This link joins the shoulder and elbow of a robot arm with 4 kg payload. Origin on the shoulder axis, z along the link, y to the left.

- Lower end: turns ±120° between cheeks 108 mm apart, whose ends have 60 mm radius. Left, a reducer with 90 mm body and 110 mm flange, seated at y 32, twelve M4 on 102 mm. Right, a bearing 52 × 7 mm at y −52.
- Elbow axis at z 305. The elbow, 104 mm wide with 58 mm radius, turns −125° to +155° between this link's sides.
- Elbow reducer's output: face at y 53, 38 mm pilot, eight M4 on 50 mm. Opposite, a hollow pivot with 53 mm spigot and four M4 on 63 mm.
- Elbow motor: 60 mm square, 94 long, crosswise, 155 mm from the elbow axis; belt on the left.
- Fully folded, the forearm's end rolls within 67 mm radius, about an axis 10 mm behind the elbow axis and from 165 mm out.
- An 18 mm cable bundle passes up the right.
- Covers 21 mm high close both sides of the upper end, on seats at y ±68 with six M3 each.
- Peak torques 204 and 107 N m.
- 1,000 a year.

The link is a barrel below and a fork above, hollow throughout for motor and cables. Gravity die casting in A356 suits 1,000 a year; one sand core forms the inside and a second the gap for the elbow. Walls are 4.5 mm, with thick cross ribs tying the two sides. Where the motor's opening passes the front of the bridge, though, the wall thins to 2.4 mm by the left cheek, which is too thin to cast reliably. Before the part is made, 2 mm must be added there on the outside; the folded elbow leaves room for it.

The barrel is 104 mm wide and so clears the shoulder's cheeks by 2 mm a side. Only above their 60 mm ends does the link widen, to 136 mm, and make room for belt and cables in pockets outside each cheek, under the covers. The web between pocket and elbow is 8 mm at the reducer's output. Elbow torque loads its screws with 107 / (0.025 × 8) = 535 N each; at the shoulder it is 204 / (0.051 × 12) = 333 N.

The motor lies across the bridge between barrel and fork and goes in through a window in the left cheek. Behind its flange the opening is cast 61.5 mm across. That alone lets the 60 mm motor move only 0.75 mm to tighten the belt, where its slots allow 1.5 mm, and the core's casting error takes up most of that. So the window's lower edge is milled back to 33 mm from the motor's axis, and the opening's lower edge and the two slanting edges beside it to 32.5 mm. At the end of its slots the motor reaches down to 30 + 1.5 = 31.5 mm, which leaves 1 mm below it. A scoop of 69.5 mm radius in the front lets the folded forearm roll.

The model below still lacks one change: the 2 mm added at the front of the bridge.

The part in FreeCAD (millimetres):

```python
"""Upper arm. J2 is the shoulder axis, J3 the elbow axis and J4 the axis on which the forearm's end rolls."""

import math
import FreeCAD as App
import Part
from FreeCAD import Vector

UPPER_ARM = 305
J4_X = -10
J3_MAX = 155
PITCH = {3: 0.5, 4: 0.7}
CLEAR = {4: 4.5}
N7 = 0.015
BEARING_OD, BEARING_WIDTH = 52, 7  # 6808
DOWEL_DEPTH = {4: 6}
SIZE_25 = {"od": 110, "pcd": 102, "n": 12, "m": 4, "body": 90, "out_z": 21, "pin": 4}
SIZE_20 = {"out_d": 62, "out_pcd": 50, "out_n": 8, "out_m": 4, "pilot": 38, "out_pin": 4}
MOTOR_FRAME = 60
MOTOR_FLANGE = 4.2
BELT_PITCH, BELT_TEETH, PULLEY_TEETH = 5, 86, 24  # J3's belt; its pulleys are alike


def polar(r, degrees, about=(0, 0)):
    return about[0] + r * math.cos(math.radians(degrees)), about[1] + r * math.sin(math.radians(degrees))


def bolt_circle(d, n, about=(0, 0)):
    """n spots on a circle, half a step off the axes."""
    return [polar(d / 2, 360 * (k + 0.5) / n, about) for k in range(n)]


def both_sides(*spots):
    return [(way * u, v) for u, v in spots for way in (1, -1)]


def grid(du, dv, about=(0, 0)):
    return [(about[0] + a * du / 2, about[1] + b * dv / 2) for a, b in ((1, 1), (-1, 1), (-1, -1), (1, -1))]


DRAFT, WALL, RIB_D, ROOT_R, STOCK, PRINT = 2, 4.5, 26, 2.5, 1.5, 15  # degrees; cast wall, ribs and the cheeks' roots; machining stock and core prints
WELL_D = 6.2
ZERO_PIN = 4
PIVOT_ZERO = 41
PIVOT_SPIGOT, PIVOT_PCD, PIVOT_M = 53, 63, 4
BARREL_Y, PAD_Y, CHEEK_Y, FLOOR_Y = 52, 53, 54, 61  # at J2 and J3: the inner link's side; the cheek's pad, inside and pocket floor
CHEEK_RUN = (-17, 142)
CLAMP_HOLES = [(0, 15), (0, -15)]
ARM_SEAT = 68
ARM_EDGE = 5
ARM_STEP = 29
ARM_TOP, ARM_WAIST = (0, UPPER_ARM, 55), (-17, 152, 53)
ARM_SIDE = ((0, 0, 63.5), (135, 133, -100), ARM_TOP, ARM_WAIST, (-161, 62, -100))
ARM_BRIDGE = ((64, 61, 10), (-22, 160, 36), (-46, 185, 10), (-66, 171, 10), (-100, -100, 10), (70, -100, 10))
ARM_RIBS = [(0, -60), (-62, 122)]  # ribs that tie the two sides together
ARM_BACK, ARM_BACK_HOLES = -68, [(28, 126), (-28, 126), (40, 115)]  # threads for a user's fittings, blanked by set screws
ARM_SIDE_SCREWS, SPOT_FACE = grid(70, 28, (-13, 81)), 1  # four more on each side, blanked by button screws
SCOOP_R, SCOOP_L = 69.5, 70  # lets the forearm's end roll with the elbow fully folded
ARM_LEAN = math.degrees(math.atan2(-ARM_WAIST[0], UPPER_ARM - ARM_WAIST[1]))
ARM_COVER_SCREWS = both_sides((38, 26), (45.5, -58), (44.5, -122))
ARM_RIM, J3_MOTOR = 6.2, polar((BELT_TEETH - PULLEY_TEETH) * BELT_PITCH / 2, 270 - ARM_LEAN, ARM_TOP)
MOTOR_EDGES = ((11, -26.5, 6), (24.5, -13, 6), (24.5, 0, 6), (-24.5, 0, 6), (-24.5, -13, 6), (-11, -26.5, 6))  # about the motor's axis: its opening's lower edges, as milled
BIG_PLATE_SLOTS = grid(22, 74)
TENSION = 3
ELBOW_END = 164
LEAD_IN = 0.5


def contour(circles, inset=0.0, y=0.0):
    """The wire of a string drawn taut round the circles (x, z, r), at y."""
    rings = [(Vector(u, y, v), r - inset) for u, v, r in circles]
    normals = []
    for (a, ra), (b, rb) in zip(rings, rings[1:] + rings[:1]):
        normals.append(math.atan2(b.z - a.z, b.x - a.x) - math.acos((ra - rb) / (b - a).Length))
    arcs = []
    for k, (centre, r) in enumerate(rings):
        sweep = (normals[k] - normals[k - 1]) % math.tau - (math.tau if r < 0 else 0)
        angles = [normals[k - 1] + sweep * f for f in (0, 0.5, 1)]
        arcs.append([centre + Vector(r * math.cos(t), 0, r * math.sin(t)) for t in angles])
    edges = []
    for a, b in zip(arcs, arcs[1:] + arcs[:1]):
        edges += [Part.Arc(*a).toShape(), Part.LineSegment(a[2], b[0]).toShape()]
    return Part.Wire(edges)


def across(circles, y0, y1):
    """Extrudes a side view from y0 to y1."""
    return Part.Face(contour(circles, 0, y0)).extrude(Vector(0, y1 - y0, 0))


def drafted(circles, half, inset=0.0):
    """A side view drawn out to both sides of the parting at y = 0, with draft."""
    end = inset + half * math.tan(math.radians(DRAFT))
    return Part.makeLoft([contour(circles, end, -half), contour(circles, inset, 0), contour(circles, end, half)], True, True)


def round_ends(slab, half, r):
    """Fillets the outlines of a slab's two flat sides."""
    return slab.makeFillet(r, [e for e in slab.Edges if abs(abs(e.CenterOfMass.y) - half) < 0.01])


def block(x0, x1, y0, y1, z0, z1):
    return Part.makeBox(x1 - x0, y1 - y0, z1 - z0, Vector(x0, y0, z0))


def window(u0, u1, v0, v1, r=6.5):
    """A rectangle with round corners, as circles for a contour."""
    return [(u, v, r) for u, v in grid(u1 - u0 - 2 * r, v1 - v0 - 2 * r, ((u0 + u1) / 2, (v0 + v1) / 2))]


def laid(spots, at, degrees):
    """The spots or circles, turned and moved to a place in their plane."""
    return [(*polar(math.hypot(u, v), math.degrees(math.atan2(v, u)) + degrees, at), *r) for u, v, *r in spots]


def heading(start, end):
    return math.degrees(math.atan2(end[1] - start[1], end[0] - start[0]))


def on_y(y, spots=((0, 0),)):
    """Places (x, z) on a face at y that looks outward, each with the direction into the part."""
    return [(Vector(x, y, z), Vector(0, -1 if y > 0 else 1, 0)) for x, z in spots]


def on_x(x, spots):
    """Places (y, z) on a face at x that looks outward, each with the direction into the part."""
    return [(Vector(x, y, z), Vector(-1 if x > 0 else 1, 0, 0)) for y, z in spots]


def bore(places, d, depth):
    """Cylinders that reach down from the places."""
    return [Part.makeCylinder(d / 2, depth, p, down) for p, down in places]


def seat(places, d, depth):
    """Bores with a lead-in."""
    tools = []
    for p, down in places:
        tools.append(Part.makeCone(d / 2 + LEAD_IN, d / 2, LEAD_IN, p, down))
        tools.append(Part.makeCylinder(d / 2, depth - LEAD_IN, p + down * LEAD_IN, down))
    return tools


def tap(places, d, depth):
    """Threaded holes; the tap drill goes two pitches deeper than the thread."""
    pitch = PITCH[d]
    core = round(d - pitch, 1)
    tools = []
    for p, down in places:
        tools.append(Part.makeCylinder(d / 2, depth, p, down))
        tools.append(Part.makeCylinder(core / 2, 2 * pitch, p + down * depth, down))
    return tools


def arm_skin():
    x, z, r = ARM_WAIST
    slope = math.tan(math.radians(ARM_STEP))
    # the arm is wide only where it clears the shoulder's cheeks
    left, right = [Part.makeCone(r + slope * ARM_SEAT, r, ARM_SEAT, Vector(x, 0, z + 1), Vector(0, way, 0)) for way in (1, -1)]
    cheeks = left.fuse([right, block(-100, 100, -ARM_SEAT, ARM_SEAT, z + 1, UPPER_ARM + 100)]).removeSplitter()
    cheeks = cheeks.common(drafted(ARM_SIDE, ARM_SEAT + 1))
    skin = round_ends(drafted(ARM_SIDE, BARREL_Y), BARREL_Y, ARM_EDGE)
    return skin.fuse(cheeks).removeSplitter()


def pocket_outline(outline, screws, inset, y):
    """The pocket under a cover, with a boss left at each of its screws."""
    r = 4.2  # of the cutter
    discs = [Part.Face(Part.Wire(Part.makeCircle(4 + r, Vector(u, y, v), Vector(0, 1, 0)))) for u, v in screws]
    pocket = Part.Face(contour(outline, inset + r, y)).cut(discs)
    return pocket.Faces[0].makeOffset2D(r)


def cast_pocket(outline, screws, inset, way):
    """The pocket in one cheek as the die leaves it."""
    top, depth = ARM_SEAT + STOCK, ARM_SEAT - FLOOR_Y
    foot = inset + 1 + depth * math.tan(math.radians(5))
    hollow = Part.makeLoft([contour(outline, inset + 1, way * top), contour(outline, foot, way * (top - depth))], True, True)
    return hollow.cut([Part.makeCone(5, 5.5, depth, p, down) for p, down in on_y(way * top, screws)])


def motor_window(at, degrees):
    """The opening through which a motor goes in, with room to tighten its belt."""
    du, dv = MOTOR_FRAME + TENSION, MOTOR_FRAME + 2
    return laid(window(-du / 2, du / 2, -dv / 2, dv / 2, MOTOR_FRAME // 8), at, degrees)


def stator_outline(frame):
    return [(*spot, frame / 10) for spot in bolt_circle(0.8 * frame / math.cos(math.pi / 8), 8)]


ARM_SCREWS = laid(ARM_COVER_SCREWS, ARM_TOP, -ARM_LEAN)


def fork_sweep(more=0.0):
    """The room in which the forearm's end rolls, in front of this link, with the elbow fully folded."""
    length = SCOOP_L + 1 + more
    sweep = Part.makeCylinder(SCOOP_R + more, length, Vector(J4_X, 0, ELBOW_END + SCOOP_L - length))
    sweep = sweep.makeFillet(ROOT_R + more, [e for e in sweep.Edges if isinstance(e.Curve, Part.Circle)])
    sweep.rotate(Vector(0, 0, 0), Vector(0, 1, 0), J3_MAX)
    sweep.translate(Vector(0, 0, UPPER_ARM))
    return sweep.common(block(0, ARM_TOP[2], -BARREL_Y, BARREL_Y, 0, UPPER_ARM))


def room_core():
    """The hollow inside the arm."""
    half = BARREL_Y - WALL
    room = round_ends(drafted(ARM_SIDE, half, WALL), half, 3)
    room = room.fuse(Part.makeCylinder(ARM_WAIST[2] - 9, 2 * PAD_Y, Vector(ARM_WAIST[0], -PAD_Y, ARM_WAIST[1]), Vector(0, 1, 0)))
    room = room.common(drafted(ARM_BRIDGE, CHEEK_Y, WALL))
    room = room.cut(bore(on_y(BARREL_Y, [(0, -4)]), SIZE_25["od"] + 18, SIZE_25["out_z"] + 9))
    room = room.cut(bore(on_y(-BARREL_Y), 2 * PIVOT_ZERO + 15, 10))
    room = room.cut(bore(on_y(CHEEK_Y, ARM_RIBS), RIB_D, 2 * CHEEK_Y))
    return room.cut(fork_sweep(WALL))


def gap_core():
    """The core between the two cheeks, less the pad for the reducer's output."""
    z0, z1 = 100, UPPER_ARM + ARM_TOP[2] + PRINT
    core = block(-100, 100, -CHEEK_Y, CHEEK_Y, z0, z1).cut(drafted(ARM_BRIDGE, CHEEK_Y + 5))
    roots = []
    for e in core.Edges:
        p = e.CenterOfMass
        if abs(abs(p.y) - CHEEK_Y) < 0.01 and abs(p.x) < 99 and z0 + 1 < p.z < z1 - 1:
            roots.append(e)
    core = core.makeFillet(ROOT_R, roots)
    r, high = SIZE_20["out_d"] / 2, CHEEK_Y - PAD_Y
    # its sloping edge leads the reducer on
    return core.cut(Part.makeCone(r, r + 2 * high, high, Vector(ARM_TOP[0], PAD_Y, ARM_TOP[1]), Vector(0, 1, 0)))


def harness_ramp():
    """The harness climbs from the barrel into the right cheek."""
    outside = -ARM_SEAT - PRINT
    spots = [(-40, 92), (2 - FLOOR_Y, 112), (outside, 112), (outside, 170), (-40, 170), (-40, 92)]
    ramp = Part.Face(Part.makePolygon([Vector(ARM_WAIST[0] - 18, y, z) for y, z in spots]))
    return ramp.extrude(Vector(36, 0, 0))


def barrel_holes():
    """The holes of the link that turns between the cheeks: reducer on the left, support bearing on the right."""
    unit, seat_y = SIZE_25, PAD_Y - SIZE_25["out_z"]
    return [
        bore(on_y(BARREL_Y), unit["od"] + 1, BARREL_Y - seat_y),  # reducer pocket
        seat(on_y(seat_y), unit["body"], 11),  # reducer seat
        tap(on_y(seat_y, bolt_circle(unit["pcd"], unit["n"])), unit["m"], unit["m"] + 4),  # reducer screws
        bore(on_y(seat_y, [polar(unit["pcd"] / 2, 180)]), unit["pin"], DOWEL_DEPTH[unit["pin"]]),  # reducer dowel
        bore(on_y(-BARREL_Y, [(0, PIVOT_ZERO)]), ZERO_PIN, ZERO_PIN),  # zero gauge
        seat(on_y(-BARREL_Y), BEARING_OD - N7, BEARING_WIDTH),  # support bearing seat
        bore(on_y(-BARREL_Y), BEARING_OD - BEARING_WIDTH / 2, 11),  # harness passage
    ]


def side_holes():
    sides = on_y(BARREL_Y, ARM_SIDE_SCREWS) + on_y(-BARREL_Y, ARM_SIDE_SCREWS)
    return [
        bore(sides, WELL_D, SPOT_FACE),  # side screws' heads
        tap(sides, 3, WALL + 1.5),  # side screws
    ]


def cheek_holes():
    """The holes of the fork's two cheeks round the elbow."""
    unit, at, web = SIZE_20, ARM_TOP[:2], FLOOR_Y - BARREL_Y + 1
    motor_spots = laid(BIG_PLATE_SLOTS, J3_MOTOR, 90 - ARM_LEAN)
    # the screws of the harness clamp half-way along a cheek
    middle = ((CHEEK_RUN[0] + at[0]) / 2, (CHEEK_RUN[1] + at[1]) / 2)
    clamp_spots = laid(CLAMP_HOLES, middle, heading(CHEEK_RUN, at))
    return [
        seat(on_y(FLOOR_Y, [at]), unit["pilot"], web),  # pilot bush seat
        bore(on_y(FLOOR_Y, bolt_circle(unit["out_pcd"], unit["out_n"], at)), CLEAR[unit["out_m"]], web),  # output screws
        bore(on_y(FLOOR_Y, [polar(unit["out_pcd"] / 2, 0, at)]), unit["out_pin"], web),  # output dowel
        tap(on_y(FLOOR_Y, motor_spots), PIVOT_M, PIVOT_M + 5.5),  # motor plate screws
        bore(on_y(-FLOOR_Y, [(at[0], at[1] + PIVOT_ZERO)]), ZERO_PIN, web),  # zero gauge
        seat(on_y(-FLOOR_Y, [at]), PIVOT_SPIGOT, web),  # trunnion seat
        tap(on_y(-FLOOR_Y, bolt_circle(PIVOT_PCD, 4, at)), PIVOT_M, web),  # trunnion screws
        tap(on_y(-FLOOR_Y, clamp_spots), 3, web),  # harness clamp screws
        tap(on_y(ARM_SEAT, ARM_SCREWS) + on_y(-ARM_SEAT, ARM_SCREWS), 3, 6.5),  # cover screws
    ]


def arm_back_holes():
    return [tap(on_x(ARM_BACK, ARM_BACK_HOLES), 4, 8.5)]  # user's threads


def make_upper_arm():
    cover = (ARM_TOP, ARM_WAIST)
    window_y = FLOOR_Y - MOTOR_FLANGE - 0.3
    arm = arm_skin()
    for way in (1, -1):
        arm = arm.cut(cast_pocket(cover, ARM_SCREWS, ARM_RIM, way))
    cores = [
        room_core(),
        across(motor_window(J3_MOTOR, 90 - ARM_LEAN), window_y, ARM_SEAT + PRINT),
        across(laid(stator_outline(MOTOR_FRAME + 1.5), J3_MOTOR, -ARM_LEAN), 0, ARM_SEAT),
        harness_ramp(),
        gap_core(),
        fork_sweep(),
    ]
    for core in cores:
        arm = arm.cut(core)
    for way in (1, -1):
        pocket = pocket_outline(cover, ARM_SCREWS, ARM_RIM, way * FLOOR_Y)
        arm = arm.cut(pocket.extrude(Vector(0, way * (ARM_SEAT - FLOOR_Y), 0)))
    # window and opening are milled back below the motor, so that it can tighten its belt
    arm = arm.cut(across(laid(window(-30.5, 30.5, -33, 0, 4.2), J3_MOTOR, -ARM_LEAN), window_y, ARM_SEAT))
    arm = arm.cut(across(laid(MOTOR_EDGES, J3_MOTOR, -ARM_LEAN), CHEEK_Y - 2, FLOOR_Y))
    arm = arm.removeSplitter()
    for holes in barrel_holes() + side_holes() + cheek_holes() + arm_back_holes():
        arm = arm.cut(holes)
    return arm


result = make_upper_arm()
Part.show(result)
```
